- Left wall of a tower of five disc writers. Datum: front lower left corner; x right, y back, z up from the deck.
- Writers: body side at x = 15, y = 5 to 175, long edges rounded to 1.2 mm; undersides at z = 1.6 + 44.5k (k = 0 to 4). M3 side threads at y = 52.4 and 131.6, 10 mm above each underside. Fronts must be set flush.
- All other screws at x = 8: deck, y = 80 and 190; top plate, z = 223, y = 38.5, 137.5 and 236.5; front posts, back face y = 16, z = 22, 111.7, 156.3 and 201; rear panels, y = 273, z = 10, 123.7, 144.3 and 213.
- The tower is set ±1 mm in x, so that open trays meet a robot's gripper.
- Load: half of five 0.7 kg writers and a 7 kg printer, 52 N, with transport shocks.
- Cooling air must reach the writers' sides.
- 150 a year.

One person should be able to slide in five writers and then screw them, so the wall has ledges: two under each writer, 12 mm long and 5 mm wide. I make it from 1 mm steel on a turret punch, which lances the upper eight ledges straight out of the wall. The lowest two are bent from its lower edge, where no wall is left to lance. Zinc plating keeps bare contact for earthing.

The wall stands 0.2 mm from the writers. All other joints are tabs bent outward on the brake: two feet, three at the top, four in front and four behind. The rear tabs stand at other heights than the front ones, so a driver reaches the posts' screws.

Slots at the writers' screws allow 1.5 mm each way to set the fronts flush. Slots in the feet give the ±1 mm toward the robot. Four windows of 52 x 80 mm let air through.

The model, in build123d:

```python
"""Left cage. One wall of the writers' cage, lanced for the upper writers' ledges.
x and z are the brief's, but y counts from the front of the machine's base: the tower's front is at y = 310"""

from build123d import *

UP = (0, 0, 1)
FRONT = (0, -1, 0)
REAR = (0, 1, 0)
BELOW = (Align.CENTER, Align.CENTER, Align.MAX)
THIN = 1
CLEAR = {2: 2.4, 2.5: 2.9, 3: 3.4, 4: 4.5, 5: 5.5}  # ISO 273 clearance holes
CLINCH = {3: (4.2, 6.3, 1.5), 4: (5.4, 7.9, 2), 5: (6.4, 8.7, 2)}  # self-clinching nuts: hole, body, height
BASE_D = 585
INSET = 8  # screws from the edges of deck and top plate
CAGE_FOOT_Y = (390, 500)
TOWER_W, TOWER_Y, TOWER_H, SEAM_Z = 176, 310, 223, 134
POST_D = 16
POST_SCREW_END, SHELL_SCREW_END = 22, 10  # the screws of posts and shells, from their ends
WRITER_W = 146
WRITER_H = 41.3
BEZEL_H = 42.5
WRITER_PITCH = 44.5
WRITERS = 5
WRITER_BOLTS, WRITER_BOLT_Z = (52.4, 131.6), 10.6  # SFF-8551 side holes, from the bezel's front and foot
WRITER_Z = [1 + WRITER_PITCH * k for k in range(WRITERS)]
CAGE_PLAY, CAGE_SET = 0.2, 2  # beside each writer, and the length of the slots in the feet
CAGE_X = (TOWER_W - WRITER_W) / 2 - CAGE_PLAY
LEDGE_Y, LEDGE_L, LEDGE_W = (349, 462), 12, 5  # the writers lie on these
LEDGE_TOPS = [z + (BEZEL_H - WRITER_H) / 2 for z in WRITER_Z]
TOP_SCREW_Y = [(TOWER_Y + BASE_D) / 2 + 99 * k for k in (-1, 0, 1)]
TAB_L = 24
REAR_TAB_L = 12


def seats(way, points, frame=Location()):
    """Places on a face that looks that way."""
    return [frame * Location(Plane(Vector(point), z_dir=way)) for point in points]


def block(x, y, z, mode=Mode.ADD):
    """A box between three pairs of limits."""
    with Locations((sum(x) / 2, sum(y) / 2, sum(z) / 2)):
        Box(abs(x[1] - x[0]), abs(y[1] - y[0]), abs(z[1] - z[0]), mode=mode)


def across(width, middle=0):
    return middle - width / 2, middle + width / 2


def bore(d, depth, way, points, mouth=0):
    """Holes into a face that looks that way; mouth is the diameter of a 90 degree countersink."""
    with Locations(*seats(way, points)):
        Cylinder(d / 2, depth, align=BELOW, mode=Mode.SUBTRACT)
        if mouth:
            Cone(d / 2, mouth / 2, (mouth - d) / 2, align=BELOW, mode=Mode.SUBTRACT)


def bent(plane, line, t, r=None):
    """The section of a bent sheet. Its metal lies left of the line; r is the inside radius, one thickness if left out."""
    r, corners = r or t, [Vector(point) for point in line]
    legs = [(b - a).normalized() for a, b in zip(corners, corners[1:])]
    turns = list(zip([legs[0], *legs], [*legs, legs[-1]]))
    beside = [corner + Vector(-u.Y - v.Y, u.X + v.X) * (t / (1 + u.dot(v))) for corner, (u, v) in zip(corners, turns)]
    with BuildSketch() as section:
        Polygon(*corners, *reversed(beside), align=None)
        for near, far, (u, v) in list(zip(corners, beside, turns))[1:-1]:
            outside, inside = (near, far) if u.cross(v).Z > 0 else (far, near)
            fillet(section.vertices().sort_by_distance(outside)[0], r + t)
            fillet(section.vertices().sort_by_distance(inside)[0], r)
    return plane * section.sketch


CAGE_LEFT, CAGE_RIGHT = ([(x, y) for y in CAGE_FOOT_Y] for x in (INSET, TOWER_W - INSET))
SHELLS = {"lower": (0, SEAM_Z - 0.3), "upper": (SEAM_Z + 0.3, TOWER_H)}
POST_SCREW_Z = [z for low, high in SHELLS.values() for z in (low + POST_SCREW_END, high - POST_SCREW_END)]
SHELL_SCREW_Z = [z for low, high in SHELLS.values() for z in (low + SHELL_SCREW_END, high - SHELL_SCREW_END)]
CAGE_Y = (TOWER_Y + POST_D, BASE_D - 2 * THIN)


def cage_wall():
    """With the lowest writer's ledges, and tabs for the deck, the top plate, the posts and the shells"""
    (front, rear), tip, back = CAGE_Y, 2.5, 3
    with BuildPart() as cage:
        block((CAGE_X - THIN, CAGE_X), (front + back, rear - back), (back, TOWER_H - back))
        for y in CAGE_FOOT_Y:
            extrude(bent(Plane.XZ.offset(-y), [(tip, 0), (CAGE_X, 0), (CAGE_X, 2 * back)], THIN), amount=TAB_L / 2, both=True)
        for y in LEDGE_Y:
            extrude(bent(Plane.XZ.offset(-y), [(CAGE_X + LEDGE_W, LEDGE_TOPS[0]), (CAGE_X, LEDGE_TOPS[0]), (CAGE_X, 2 * back)], THIN), amount=LEDGE_L / 2, both=True)
        for y in TOP_SCREW_Y:
            extrude(bent(Plane.XZ.offset(-y), [(CAGE_X, TOWER_H - 2 * back), (CAGE_X, TOWER_H), (tip, TOWER_H)], THIN), amount=TAB_L / 2, both=True)
        for z in POST_SCREW_Z:
            extrude(bent(Plane.XY.offset(z), [(tip, front), (CAGE_X, front), (CAGE_X, front + 2 * back)], THIN), amount=TAB_L / 2, both=True)
        for z in SHELL_SCREW_Z:  # out of line with the posts' screws, so that a driver reaches these
            extrude(bent(Plane.XY.offset(z), [(CAGE_X, rear - 2 * back), (CAGE_X, rear), (tip, rear)], THIN), amount=REAR_TAB_L / 2, both=True)
        with BuildSketch(Plane.YZ):
            with Locations(*[(TOWER_Y + y, z + WRITER_BOLT_Z) for y in WRITER_BOLTS for z in WRITER_Z]):
                SlotCenterToCenter(3, CLEAR[3])  # the writers' fronts are set flush by these
            with Locations(*[(y, z) for y in (TOWER_Y + sum(WRITER_BOLTS) / 2, rear - 70) for z in across(TOWER_H / 2.2, TOWER_H / 2)]):
                RectangleRounded(52, 80, 6)  # air
        extrude(amount=CAGE_X, mode=Mode.SUBTRACT)
        with BuildSketch():
            with Locations(*CAGE_LEFT):
                SlotCenterToCenter(CAGE_SET, CLEAR[3])  # they run in x, and set the open trays to meet the robot's gripper
        extrude(amount=THIN, mode=Mode.SUBTRACT)
        bore(CLINCH[3][0], THIN, UP, [(INSET, y, TOWER_H) for y in TOP_SCREW_Y])
        bore(CLEAR[3], THIN, FRONT, [(INSET, front, z) for z in POST_SCREW_Z])
        bore(CLINCH[3][0], THIN, REAR, [(INSET, rear, z) for z in SHELL_SCREW_Z])
    return cage.part


outside, root = CAGE_X - THIN, THIN / 4
with BuildPart() as cage:
    add(cage_wall())
    for y, z in [(y, z) for y in LEDGE_Y for z in LEDGE_TOPS[1:]]:
        block((outside, CAGE_X), across(LEDGE_L, y), (z - THIN - root, z + LEDGE_W), Mode.SUBTRACT)
        extrude(bent(Plane.XZ.offset(-y), [(CAGE_X + LEDGE_W, z), (outside, z), (outside, z - 3)], THIN, root), amount=LEDGE_L / 2, both=True)

result = cage.part
```
